Each headboard stands on two of these, left and right (40,000 a year), bolted to a steel bed frame. Heights are from the floor and offsets from the leg's centre line, outboard positive. The frame's 1/4-20 bolts may fall at ±45 mm, 89, 138, 153 or 202 mm up. The headboard's top edge, under a ledge, is set at 1,053 or 1,213 mm; below that edge its screws, 4.8 mm, are at +64 mm (216, 376 and 568 mm down) and −68 mm (558 mm down). A block hangs under the ledge from −11 to +89 mm, 159.5 mm long: the same leg must reach the ledge beside it in the low setting and stand under it in the high one. The worst load is 316 N backwards at 912 mm, with the upper bolt at 138 mm.

Bending at the upper bolt decides the section. In 25 mm MDF, 178 mm wide, the row with two 8 mm holes sees 316 × (912 − 138) / (162 × 25² / 6) = 14.5 MPa, and MDF breaks at 18 MPa or more. At 19 mm thick it would see 25 MPa.

The leg is 1,053 mm long, so it reaches the ledge in the low setting. A notch of 100.5 × 160 mm clears the block with 0.5 mm of play and leaves a 77.5 mm tongue. For the high setting the legs change sides, which brings the tongue outboard, under the block.

Each height has its own four 5.5 mm screw holes. With the eight bolt holes, all sixteen go straight through, so one part turned over serves left and right.

It is crosscut from a strip with 1 mm eased edges, then drilled and notched in one set-up. A 5 mm radius relief in the notch's inner corner lets the block's square corner seat.

CAD program (OpenSCAD, mm):

```openscad
// Leg. Drilled straight through for both heights, so it turns over for the other side; y runs down from its top end, z = 0 is its middle.

$fn = 96;

CLEAR_H = 451; // floor to panel
LIFT = 160; // the high setting raises the panel by this much
FRAME_L = 1600;
FRAME_H = 602;
STRIP_W = 88; // the headboard's border, which takes the screws
EDGE_R = 1; // eased long edges
LEG_W = 178;
LEG_T = 25;
LEG_X = 692;
SPACER_W = 100;
SPACER_PLAY = 0.5;
NOTCH_R = 5;
NOTCH_X = LEG_W / 2 - SPACER_W - SPACER_PLAY;
TOP = CLEAR_H + FRAME_H;
STILE_X = (FRAME_L - STRIP_W) / 2;
RAIL_ROWS = [STRIP_W / 2, FRAME_H - STRIP_W / 2];
SIDES = [-1, 1];
BOLT_D = 8;
BOLT_PITCH = 90;
BOLT_HEIGHTS = [89, 138, 153, 202];
CLEARANCE_D = 5.5;
MOUNT_ROWS = [216, 376, 568]; // the legs' outer screws, down from the headboard's top edge
MOUNT_X = 624; // the legs' inner screws, from the headboard's middle; a washer under each head holds its tip back
MOUNTS = concat([for (row = MOUNT_ROWS) [STILE_X, row]], [[MOUNT_X, RAIL_ROWS[1]]]); // the same at both heights
LOW_HOLES = [for (m = MOUNTS) [m.x - LEG_X, m.y]];
HIGH_HOLES = [for (m = MOUNTS) [LEG_X - m.x, m.y - LIFT]];
BOLT_HOLES = [for (s = SIDES, h = BOLT_HEIGHTS) [s * BOLT_PITCH / 2, TOP - h]];
EPS = 0.01;

// notch, relieved for the block's corner
module notch() {
    linear_extrude(LEG_T + 2 * EPS, center = true) {
        translate([NOTCH_X, -EPS])
            square([LEG_W, LIFT + EPS]);
        translate([NOTCH_X + NOTCH_R, LIFT])
            circle(r = NOTCH_R);
    }
}

module holes(points, d) {
    for (p = points)
        translate(p)
            cylinder(d = d, h = LEG_T + 2 * EPS, center = true);
}

module leg() {
    difference() {
        rotate([-90, 0, 0])
            linear_extrude(TOP)
                offset(r = EDGE_R)
                    offset(delta = -EDGE_R)
                        square([LEG_W, LEG_T], center = true);
        notch();
        holes(BOLT_HOLES, BOLT_D);
        holes(concat(LOW_HOLES, HIGH_HOLES), CLEARANCE_D);
    }
}

leg();
```
